This is the rear upper pivot of a camera lift's scissor, on a crawler that works under water and in silt.

- Datum: the inboard face of the inner arm; distances run outboard.
- The arm is 5 mm thick with an 8 mm hole. The pin must not turn or shift in it.
- A loose spacer of 8.2 mm bore fills 5 to 11.1 mm.
- The rail's bush, 8.04 mm bore, fills 11.2 to 16.7 mm and swings on the pin.
- Inboard, the camera housing passes 2.8 mm from the datum.
- Load: 260 N across the pin at the bush.
- The rail must be kept on, yet come off outward with a hand tool.
- 600 a year.

The pin is fixed in the arm and runs in the rail, so it has two diameters. The first 5 mm are 8.04 mm, a press fit, easing at the end into 7.97 mm, which runs free in the bush.

A head 13 mm across stops it against the arm. It is only 2 mm thick, which leaves 0.8 mm to the housing.

The shank is 16.8 mm long and ends 0.1 mm beyond the bush. A washer drawn against its end by an M5 screw holds the rail without clamping it, and comes off from outside. The M5 thread runs right through.

The load acts 9 mm out from the arm: 260 × 9 ≈ 2,300 N·mm on a hollow section of 42 mm³, or 56 MPa. Free-machining 303 is ample for that, resists the wet and turns cleanly from bar.

The part in OpenSCAD (millimetres):

```openscad
// Long pin.

$fn = 96;

ARM_T = 5;
PIN_D = 8;
RAIL_X = 44;
BUSH_L = 5.5;
BUSH_FLANGE = 1;
SIDE_PLAY = 0.1;
OUTER_ARM_X = RAIL_X - BUSH_FLANGE - SIDE_PLAY - ARM_T;
INNER_ARM_X = OUTER_ARM_X - BUSH_FLANGE - SIDE_PLAY - ARM_T;
PIN_END_X = RAIL_X - BUSH_FLANGE + BUSH_L + SIDE_PLAY;
PIN_HEAD = [13, 2];
PIN_PRESS = 0.04;
eps = 0.01;

length = PIN_END_X - INNER_ARM_X;
pressed = ARM_T;

tight = (PIN_D + PIN_PRESS) / 2;
free = PIN_D / 2 - 0.015;
r = PIN_HEAD[0] / 2;
thick = PIN_HEAD[1];

difference() {
    rotate_extrude()
        polygon([
            [0, -thick],
            [r, -thick],
            [r, 0],
            [tight, 0],
            [tight, pressed - 0.4],
            [free, pressed],
            [free, length - 0.3],
            [free - 0.3, length],
            [0, length]
        ]);
    translate([0, 0, -thick - eps])
        cylinder(d = 5, h = length + thick + 2 * eps);
}
```
